When a humanoid lifts its right thigh, up to 70° forward, the leg swings into the space under the pelvis covers. That opening must look closed while the robot stands, yet give way to the leg thousands of times. The covers are 2.5 mm thick. Seen from the front, their edge runs, by distance from the midplane and height from the floor, through (17, 803), (30, 835), (62, 885), (104, 902), (150, 898) and (230, 888), and the gap to be hidden is about 95 mm high in the middle. It wraps round the hip to a little behind the hip axis. Whatever closes it may be fixed only behind the covers. Indoor use; 20 a year.

A rigid cover would stop the thigh or need a hinge, so I hang a soft flap in the opening and let the leg push it aside. Chloroprene rubber bends this often and keeps its black colour.

It is pressed in a two-part mould to the curve of the pelvis, so it hangs in shape without being stretched. At 2 mm it is thin enough to fold and thick enough to fall back.

The upper edge reaches 12 mm under the covers and is bonded along its whole length, with 0.2 mm for glue. The flap's pull then shears the bond and doesn't peel it from one corner.

The hem is free. It hangs about 120 mm below the covers' edge in the middle, and rises towards the outside of the hip.

CAD program (build123d, mm):

```python
"""Right hip flap."""

import math
from bisect import bisect
from functools import cache
from itertools import accumulate
from build123d import *

X, Y, Z = Vector(1, 0, 0), Vector(0, 1, 0), Vector(0, 0, 1)
WALL = 2.5
BOND = 0.2  # glue line between two layers
UNDER = WALL + BOND  # a layer that lies under another starts here
FAR = 400


class Skin:
    def __init__(self, *rows, facets=False, relief=None, step=24, points=8, ruled=False, dome=False, focus=0):
        self.rows, self.facets, self.relief, self.step, self.points, self.ruled, self.dome, self.focus = rows, facets, relief, step, points, ruled, dome, focus


def symmetric(*rows):
    return [(z, -half, half, *rest) for z, half, *rest in rows]


def even_rows(rows, step):
    """Rows at even steps, on curves that pass through the given ones and never overshoot them."""
    runs = [math.hypot(b[0] - a[0], sum(abs(v - u) for u, v in zip(a[1:5], b[1:5])) / 4) for a, b in zip(rows, rows[1:])]
    rates = [[(v - u) / h for u, v in zip(a, b)] for a, b, h in zip(rows, rows[1:], runs)]
    slopes = [rates[0], *([2 * p * q / (p + q) if p * q > 0 else 0 for p, q in zip(a, b)] for a, b in zip(rates, rates[1:])), rates[-1]]
    starts, count, out = [0, *accumulate(runs)], max(round(sum(runs) / step), 3), []
    for i in range(count + 1):
        k = min(bisect(starts, i * starts[-1] / count) - 1, len(runs) - 1)
        t, h = (i * starts[-1] / count - starts[k]) / runs[k], runs[k]
        out.append([(1 + 2 * t) * (1 - t) ** 2 * a + t * (1 - t) ** 2 * h * p + t * t * (3 - 2 * t) * b + t * t * (t - 1) * h * q
                    for a, b, p, q in zip(rows[k], rows[k + 1], slopes[k], slopes[k + 1])])
    return out


def inset_rows(skin, inset):
    """The rows of the surface that lies inset under the skin; it runs a little past the skin's open ends."""
    rows = skin.rows if skin.ruled else even_rows(skin.rows, skin.step)
    out, last = [], len(rows) - 1
    for k, row in enumerate(rows):
        below, above = rows[max(k - 1, 0)], rows[min(k + 1, last)]
        flares = [s * (above[i] - below[i]) / (above[0] - below[0]) for i, s in zip(range(1, 5), (-1, 1, -1, 1))]
        rise = inset * math.sin(math.atan(sum(flares) / 4))
        if k == 0 or k == last and not skin.dome:
            rise = inset * (0.2 if k else -0.2)
        edges = [row[i] + s * (flare * rise - inset * math.hypot(1, flare)) for i, s, flare in zip(range(1, 5), (-1, 1, -1, 1), flares)]
        out.append((row[0] + rise, *edges, *(v - 0.58 * inset * skin.facets for v in row[5:])))
    return out


def oval_point(skin, row, angle):
    z, x0, x1, y0, y1, front_power, back_power = row
    across, ahead = math.sin(angle), math.cos(angle)
    power = front_power if ahead > 0 else back_power
    reach = (abs(across) ** power + abs(ahead) ** power) ** (-1 / power)
    x, y = (x0 + x1 + (x1 - x0) * reach * across) / 2, (y0 + y1 - (y1 - y0) * reach * ahead) / 2
    return Vector(*(skin.relief(x, y, z) if skin.relief else (x, y)), z)


def oval_section(skin, row):
    count = 4 * skin.points
    angles = [math.pi * (2 * k / count - 1) for k in range(count)]
    spots = [oval_point(skin, row, a - skin.focus * math.sin(a) + 0.1 * (not skin.focus)) for a in angles]
    return Wire([Edge.make_spline(spots, periodic=True, parameters=list(range(count + 1)))])


def facet_section(row, inset):
    z, x0, x1, y0, y1, a, b = row
    r, back = 9 - inset, 0.9 * min(a, b)
    points = [(x0 + a, y0), (x1 - a, y0), (x1, y0 + b), (x1, y1 - back), (x1 - back, y1), (x0 + back, y1), (x0, y1 - back), (x0, y0 + b)]
    sharp = Face(Wire.make_polygon([(x, y, z) for x, y in points]))
    return sharp.fillet_2d(r, sharp.vertices()).outer_wire()


@cache
def body(skin, inset=0):
    rows = inset_rows(skin, inset)
    return Solid.make_loft([facet_section(row, inset) if skin.facets else oval_section(skin, row) for row in rows], skin.ruled)


@cache
def layer(skin, outer=0, inner=WALL):
    return body(skin, outer).cut(body(skin, inner))


def flat_outline(points, radius=0):
    face = Face(Wire.make_polygon([(u, v, 0) for u, v in points]))
    return face.fillet_2d(radius, face.vertices()) if radius else face


def from_front(points, y0=-FAR, y1=FAR, radius=0):
    """The prism along y through an outline of (x, z)."""
    return Solid.extrude(Plane((0, y0, 0), X, -Y) * flat_outline(points, radius), Y * (y1 - y0))


def stroke(path, width):
    """The outline of a line of that width."""
    spots = [Vector(*p) for p in path]
    ways = [(b - a).normalized() for a, b in zip(spots, spots[1:])]
    mitres = [(a + b).cross(Z) * (width / 2 / (1 + a.dot(b))) for a, b in zip(ways[:1] + ways, ways + ways[-1:])]
    return [tuple(p + m)[:2] for p, m in zip(spots, mitres)] + [tuple(p - m)[:2] for p, m in zip(spots[::-1], mitres[::-1])]


def keep(solid):
    add(solid, mode=Mode.INTERSECT)


def groin(x, y, z):
    return x, y + (y < 0) * 26 * math.exp(-(x / 42) ** 2) / (1 + math.exp((z - 846) / 16))


PELVIS = Skin(*symmetric((742, 205, -119, 116, 5.5, 2.8), (786, 204, -114, 148, 5.5, 2.9), (825, 202, -110, 170, 5, 3.1), (870, 197, -108, 177, 4, 3.4), (920, 183, -108, 174, 3.1, 3.8),
                         (970, 158, -102, 158, 2.8, 3.9), (1010, 137, -96, 132, 2.6, 3.5), (1045, 128, -93, 113, 2.6, 3.4), (1086, 121, -90, 101, 2.6, 2.9)), relief=groin, points=12)
GROIN = [(17, 803), (30, 835), (62, 885), (104, 902), (150, 898), (230, 888)]
FLAP_HEM, FLAP_END, FLAP_T = [(230, 852), (188, 856), (158, 818), (90, 772), (44, 752), (24, 752)], 19, 2
FLAP_LAP = 12  # the flaps reach this far under the covers


@cache
def make_left_hip_flap():
    """Soft, so that the thigh pushes it aside. Its whole upper edge is bonded under the front cover and the hip cover, so the glue is sheared and not peeled."""
    with BuildPart() as flap:
        add(layer(PELVIS, UNDER, UNDER + FLAP_T))
        keep(from_front(stroke(GROIN, 2 * FLAP_LAP)[:len(GROIN) - 1:-1] + FLAP_HEM + GROIN[:1], y1=FLAP_END))
    return flap.part


part = make_left_hip_flap()

with BuildPart() as other:
    add(mirror(part, Plane.YZ, mode=Mode.PRIVATE))

result = other.part
```
